The owner of a robot mop fills its 190 ml water tank through a hole in the top. This part closes the hole.

- Datum: the hole's centre, on the underside of the tank's 2 mm top; z up.
- The hole is 14 mm across and 1 mm long. Above it, from z 1 to 2, lies a round recess of 20 mm with an arm 9.8 mm wide that reaches 21.4 mm forward.
- A finger scoop, 16 mm wide, opens under that arm from 12 mm forward.
- Nothing may stand above z 2.
- A pump draws up to 5 ml a minute, and the tank must not go under vacuum.
- It is opened by wet fingers every day.
- 500,000 a year.

Daily use with wet fingers calls for a soft plug that needs no thread or hinge. Silicone stays elastic in water, and it can be pressed in a mould and stripped off despite its bead.

The stem is 14.2 mm across, so it seals the 14 mm hole by a slight squeeze. Below the hole it swells to a 14.7 mm bead, which snaps behind the edge, then tapers to 13.2 mm to find the hole easily. It is hollow from below, with a wall of about 1.7 mm beside the hole, so the bead can fold inward on its way through.

A 1 mm thick flange of 19.2 mm fills the recess flush. It runs on into a 9 mm wide tab that ends over the scoop, where a fingertip can get under it.

A 1 mm hole through the middle lets air in as the pump draws water. The price is that a few drops can escape if a full tank is turned over.

CAD program (FreeCAD, mm):

```python
"""Filler plug."""

import FreeCAD as App
import Part
from FreeCAD import Vector


def turned(*profile):
    """A solid of revolution about z from its (radius, height) profile."""
    points = [Vector(r, 0, z) for r, z in profile]
    face = Part.Face(Part.makePolygon(points + points[:1]))
    return face.revolve(Vector(0, 0, 0), Vector(0, 0, 1), 360)


def filler_flange(z0, z1):
    """With a tab to pull it by."""
    disc = Part.makeCylinder(19.2 / 2, z1 - z0, Vector(0, 0, z0))
    tab = Part.makeBox(9, 21, z1 - z0, Vector(-4.5, -21, z0))
    corners = [
        e for e in tab.Edges
        if e.BoundBox.ZLength > (z1 - z0) / 2 and e.CenterOfMass.y < -20
    ]
    return disc.fuse(tab.makeFillet(3, corners))


plug = filler_flange(1, 2)
plug = plug.fuse(turned((0, 1), (7.1, 1), (7.1, -0.2), (7.35, -0.6), (6.6, -3), (5.2, -3), (5.4, 0.4), (0, 0.4)))
plug = plug.removeSplitter()
plug = plug.cut(Part.makeCylinder(1 / 2, 2))  # lets air into the tank

result = plug
Part.show(result)
```
